- Floor plate of a drone's frame; battery and payload hang on it.
- Datum: fuselage centre, nose towards -y.
- Room inside the hull: x ±101, y -134 to 142, with front corners of about 36 mm radius.
- M4 screws pass through at (±94, ±22) to the leg posts, at (±92, ±100) to the deck supports, and at (±21.2, -63.8) and (±21.2, -106.2) to the payload socket.
- M3 fixings stand up at (±83.5, -88), (±83.5, 10) and (±83.5, 108) for the battery guides, and at (±28, -118.4) for the battery's connector.
- Two cable connectors rise through the floor at (91, -55) and (91, 78), each needing 22 mm.
- Loads: 8 kg payload, 5.7 kg battery, landings at 0.5 m/s, also on one skid.
- -20 to 55 °C; 120 a year.

Landing decides this plate: the payload's jolt bends it between the socket's screws and the leg posts. I choose 3 mm aluminium 6061-T6, with a yield of 276 MPa. My estimate for a 0.5 m/s landing is 224 MPa, still to be tested. That is a margin of 23%, and the stress grows roughly with the speed, so a landing at little more than 0.6 m/s may already leave a slight set at the socket's rear screws.

All features lie in one plane, so a laser cuts outline and holes together. The metal is ductile enough for pressed-in M3 studs, which leave only nuts to fit from above.

The plate is 200 mm wide and 248 mm long. Its front corners are cut back by 22 mm, because square ones would meet the hull's rounded corners.

A window of 140 × 150 mm under the battery saves about 170 g. The two connectors get slots open to the edge, so the tray can be lowered in after they are fitted.

CAD program (build123d, mm):

```python
"""Tray."""

import math
from build123d import *

CLEAR = {3: 3.4, 4: 4.5, 5: 5.5}
GASKET_GAP = 2.1
BAY_X = 104
BAY_EDGE = 4
CONNECTORS_AT = [(91, -55), (91, 78)]
CONNECTOR_ROOM = 22
DOOR_Y = 153.5
TRAY_T = 3
POST_Y = 22
POST_XS = (94, 97)
STANDOFF_AT = (92, 100)
BATTERY = (140, 265, 90)
BATTERY_FRONT = DOOR_Y + GASKET_GAP - BATTERY[1]
GUIDE_Y = 10
GUIDE_SCREW_X = 83.5
GUIDE_PITCH = 98
TRAY_REAR = 120
SOCKET_SIZE = (44, 16, 34)
SOCKET_SCREWS = 56
SOCKET_GAP = 1
GIMBAL_Y = -85
MOUNT_SCREW_R = 30
CUT = Mode.SUBTRACT


def polar(r, angle):
    return r * math.cos(math.radians(angle)), r * math.sin(math.radians(angle))


def corners(x, y):
    return [(x, y), (-x, y), (-x, -y), (x, -y)]


def diagonal(r):
    return [polar(r, 45 + 90 * k) for k in range(4)]


def outline(points, plane=Plane.XY, radius=0):
    """A closed sketch through points, with round corners if radius is given."""
    with BuildSketch() as sketch:
        with BuildLine():
            Polyline(*points, close=True)
        make_face()
        if radius:
            fillet(sketch.vertices(), radius)
    return plane * sketch.sketch


POST_FEET = corners(POST_XS[0], POST_Y)
STANDOFFS = corners(*STANDOFF_AT)
MOUNT_SCREWS = [(x, GIMBAL_Y + y) for x, y in diagonal(MOUNT_SCREW_R)]
GUIDE_SCREWS = [(side * GUIDE_SCREW_X, GUIDE_Y + k * GUIDE_PITCH) for side in (1, -1) for k in (-1, 0, 1)]
SOCKET_Y = BATTERY_FRONT - SOCKET_GAP - SOCKET_SIZE[1] / 2
SOCKET_HOLES = [(side * SOCKET_SCREWS / 2, SOCKET_Y) for side in (1, -1)]
FLOOR_SPACERS = POST_FEET + STANDOFFS + MOUNT_SCREWS

half, front, rear = BAY_X - BAY_EDGE, SOCKET_Y - 10, TRAY_REAR
plan = outline([(half, rear), (-half, rear), (-half, front + 22), (22 - half, front), (half - 22, front), (half, front + 22)], radius=6)
with BuildPart() as part:
    with BuildSketch():
        add(plan)
        with Locations((0, 32)):
            RectangleRounded(140, 150, 12, mode=CUT)
        with Locations((0, GIMBAL_Y)):
            Circle(MOUNT_SCREW_R - 12, mode=CUT)
        with Locations(FLOOR_SPACERS):
            Circle(CLEAR[4] / 2, mode=CUT)
        for x, y in CONNECTORS_AT:
            with Locations((half, y)):
                SlotCenterToCenter(2 * (half - x), CONNECTOR_ROOM, mode=CUT)
        with Locations(GUIDE_SCREWS + SOCKET_HOLES):
            Circle(3 / 2, mode=CUT)  # M3 clinch studs
    extrude(amount=TRAY_T)

result = part.part
```
